Floor and side walls of a power shelf that slides on a rack's ledges; 1,000 a year, indoors. Datum: x from front edge, y from centre, z from underside.

- Six 2.4 kg modules: 71 wide, 515 long, undersides z 1, centres y ±36.5, ±109.5, ±182.5; stopped at x 515.
- Five dividers: 3 mm rivets at x 37 to 509, step 118; y 8.5 + (0, ±73, ±146).
- Lever pins, 4.2 holes: x 9, 28 to −y of module centres.
- Board standoffs, 4.2 holes: x 528, 14 either side of module centres; x 616, y ±55, ±190.
- Busbar standoffs, 7.1 holes: x 532, 584; y 0, ±146.
- Rear cover, M3: x 629.8; floor y ±30, ±110, ±190; walls z 15.5.
- Side channels against y ±222, M3: x 17, 77, 474, 532; z 7, and z 37.3 through to the lid.
- Corner caps, M3: x 660, z 22.15.
- Earth stud M5: −y wall, x 679, z 33.
- Lid top: z 44.3.

Most of the work is placing holes accurately in one sheet, so I punch the tray flat from 1 mm galvanised steel on a turret press and fold up both walls. A thousand a year does not pay for a stamping die.

The shelf slides on ledges, so the floor's screw and rivet holes are countersunk and nothing hangs below. The sheet is too thin for M3 threads. Drawn collars add 1.1 mm, which gives about four turns for the lower channel screws and the caps. The upper channel holes are plain, 3.8 mm, to take up scatter in the bends.

The outer modules have 3 mm between their sides and the wall. A long rib pressed 2.5 mm inward leaves 0.5 mm and guides them. Behind each module a 12 mm wide tab stands 2.5 mm above the floor as its stop.

The walls run on past the floor to x 688 as ears, which hold the caps and the earth stud.

The part in FreeCAD (millimetres):

```python
"""Tray."""

import math

import FreeCAD as App
import Part
from FreeCAD import Vector

DEPTH = 637
HEIGHT = 44.3
MID = HEIGHT / 2
SHEET, BEND_R = 1, 1
WALL_Y = 222  # outside of the tray's walls
BAY = 73
BAYS = [(i - 2.5) * BAY for i in range(6)]
DIVIDERS = [(i - 2) * BAY for i in range(5)]
FIX_X, FIX_Y = [37 + 118 * i for i in range(5)], 8.5  # along a divider, and off its web
FIXINGS = [(x, y + FIX_Y) for y in DIVIDERS for x in FIX_X]
SIDE_X, SIDE_Z = (17, 77, 474, 532), MID - 7  # channel screws, above and below mid height
M3_CLEAR = 3.4
SINK_D = 4.8
SIDE_HOLE = 3.8  # takes up the scatter of the bends between the channel screws
COLLAR_H = 1.1  # with the sheet, four turns of M3
GUIDE_X, GUIDE_L, GUIDE_W, GUIDE_H = 257, 490, 4, 2.5  # rib that guides an outer module
STANDOFF_D = 4.2  # M3, self-clinching
CAM_X = 9
CAM_PINS = [(CAM_X, bay - BAY / 2 + FIX_Y) for bay in BAYS]
STOP_W, STOP_L, STOP_Y = 12, 3, 24  # lance behind each module
EAR_END, EAR_Z = 688, 3
STUD_X, STUD_Z, STUD_D = 679, 33, 5  # for an M5 earth lug
CAP_SCREW_X = 23
COVER_SCREW_X = DEPTH - 7.2
COVER_Z = 15.5
COVER_SCREWS = [(COVER_SCREW_X, y) for y in (-190, -110, -30, 30, 110, 190)]
BAR_W = 35
BAR_GAP = 2
FRONT_X = 522
SUPPORT_Y, SUPPORT_X = DIVIDERS[::2], FRONT_X + BAR_W + BAR_GAP / 2
SUPPORT_POST = 26
POSTS = [(SUPPORT_X + s * SUPPORT_POST, y) for y in SUPPORT_Y for s in (-1, 1)]
POST_D = 7.1
HEADER_SCREW_X = 528
HEADER_SCREWS_APART = 28
HEADER_SCREWS = [(HEADER_SCREW_X, bay + s * HEADER_SCREWS_APART / 2) for bay in BAYS for s in (-1, 1)]
BOARD_SCREWS = [(616, y) for y in (-190, -55, 55, 190)]
MODULE_L = 515

inside = WALL_Y - SHEET


def bend_middle(radius):
    d = radius * math.sqrt(0.5)
    return Vector(0, inside - BEND_R + d, SHEET + BEND_R - d)


def countersunk(point, direction):
    hole = Part.makeCylinder(M3_CLEAR / 2, 2 * SHEET, point, direction)
    sink = Part.makeCone(SINK_D / 2, 0, SINK_D / 2, point, direction)
    return hole.fuse(sink)


# one half of the folded sheet, from the middle of the floor to the top of a wall
p = [
    Vector(0, 0, 0),
    Vector(0, inside - BEND_R, 0),
    Vector(0, WALL_Y, SHEET + BEND_R),
    Vector(0, WALL_Y, HEIGHT),
    Vector(0, inside, HEIGHT),
    Vector(0, inside, SHEET + BEND_R),
    Vector(0, inside - BEND_R, SHEET),
    Vector(0, 0, SHEET),
]
profile = [
    Part.LineSegment(p[0], p[1]),
    Part.Arc(p[1], bend_middle(BEND_R + SHEET), p[2]),
    Part.LineSegment(p[2], p[3]),
    Part.LineSegment(p[3], p[4]),
    Part.LineSegment(p[4], p[5]),
    Part.Arc(p[5], bend_middle(BEND_R), p[6]),
    Part.LineSegment(p[6], p[7]),
    Part.LineSegment(p[7], p[0]),
]
half = Part.Face(Part.Wire([c.toShape() for c in profile])).extrude(Vector(EAR_END, 0, 0))

# the walls run on as ears for the caps
half = half.cut(Part.makeBox(EAR_END - DEPTH, WALL_Y, EAR_Z, Vector(DEPTH, 0, 0)))

# guide rib, pressed out of the wall
rib_r = GUIDE_W / 2 + GUIDE_H
rib_y = inside + SHEET / 2  # rooted in the sheet
x1 = GUIDE_X - (GUIDE_L - GUIDE_W) / 2
x2 = GUIDE_X + (GUIDE_L - GUIDE_W) / 2
slot = [
    Part.LineSegment(Vector(x1, rib_y, MID - rib_r), Vector(x2, rib_y, MID - rib_r)),
    Part.Arc(
        Vector(x2, rib_y, MID - rib_r), Vector(x2 + rib_r, rib_y, MID), Vector(x2, rib_y, MID + rib_r)
    ),
    Part.LineSegment(Vector(x2, rib_y, MID + rib_r), Vector(x1, rib_y, MID + rib_r)),
    Part.Arc(
        Vector(x1, rib_y, MID + rib_r), Vector(x1 - rib_r, rib_y, MID), Vector(x1, rib_y, MID - rib_r)
    ),
]
rib = Part.Face(Part.Wire([c.toShape() for c in slot])).extrude(Vector(0, -GUIDE_H - SHEET / 2, 0))
rib = rib.makeChamfer(GUIDE_H, [e for e in rib.Edges if e.BoundBox.YMax < inside])
half = half.fuse(rib).cut(rib.translated(Vector(0, SHEET, 0)))

# channel screws: clearance holes above, drawn collars, tapped M3, below and on the ear
inward = Vector(0, -1, 0)
side_holes = [(x, MID + SIDE_Z) for x in SIDE_X]
collars = [(x, MID - SIDE_Z) for x in SIDE_X] + [(DEPTH + CAP_SCREW_X, MID)]
half = half.cut(
    [
        Part.makeCylinder(SIDE_HOLE / 2, 4 * SHEET, Vector(x, inside + 2 * SHEET, z), inward)
        for x, z in side_holes
    ]
)
half = half.fuse(
    [Part.makeCylinder((3 + SHEET) / 2, COLLAR_H, Vector(x, inside, z), inward) for x, z in collars]
)
half = half.cut(
    [
        Part.makeCylinder(3 / 2, 4 * COLLAR_H, Vector(x, inside + 2 * COLLAR_H, z), inward)
        for x, z in collars
    ]
)

# cover screw, countersunk from outside
half = half.cut(countersunk(Vector(COVER_SCREW_X, WALL_Y, COVER_Z), inward))

tray = half.fuse(half.mirror(Vector(0, 0, 0), Vector(0, 1, 0))).removeSplitter()

# the dividers' rivets and the rear cover's floor screws, countersunk from below
tray = tray.cut([countersunk(Vector(x, y, 0), Vector(0, 0, 1)) for x, y in FIXINGS + COVER_SCREWS])

for places, diameter in ((HEADER_SCREWS + BOARD_SCREWS + CAM_PINS, STANDOFF_D), (POSTS, POST_D)):
    tray = tray.cut(
        [Part.makeCylinder(diameter / 2, 2 * SHEET, Vector(x, y, -SHEET)) for x, y in places]
    )

# module stops, lanced out of the floor and bent up
stops = [Vector(MODULE_L, y + STOP_Y - STOP_W / 2, 0) for y in BAYS]
tray = tray.cut([Part.makeBox(STOP_L + SHEET / 2, STOP_W, SHEET, corner) for corner in stops])
tray = tray.fuse([Part.makeBox(SHEET, STOP_W, STOP_L + SHEET / 2, corner) for corner in stops])

# earth stud
tray = tray.cut(
    Part.makeCylinder(STUD_D / 2, 4 * SHEET, Vector(STUD_X, -inside + 2 * SHEET, STUD_Z), inward)
)

result = tray.removeSplitter()
Part.show(result)
```
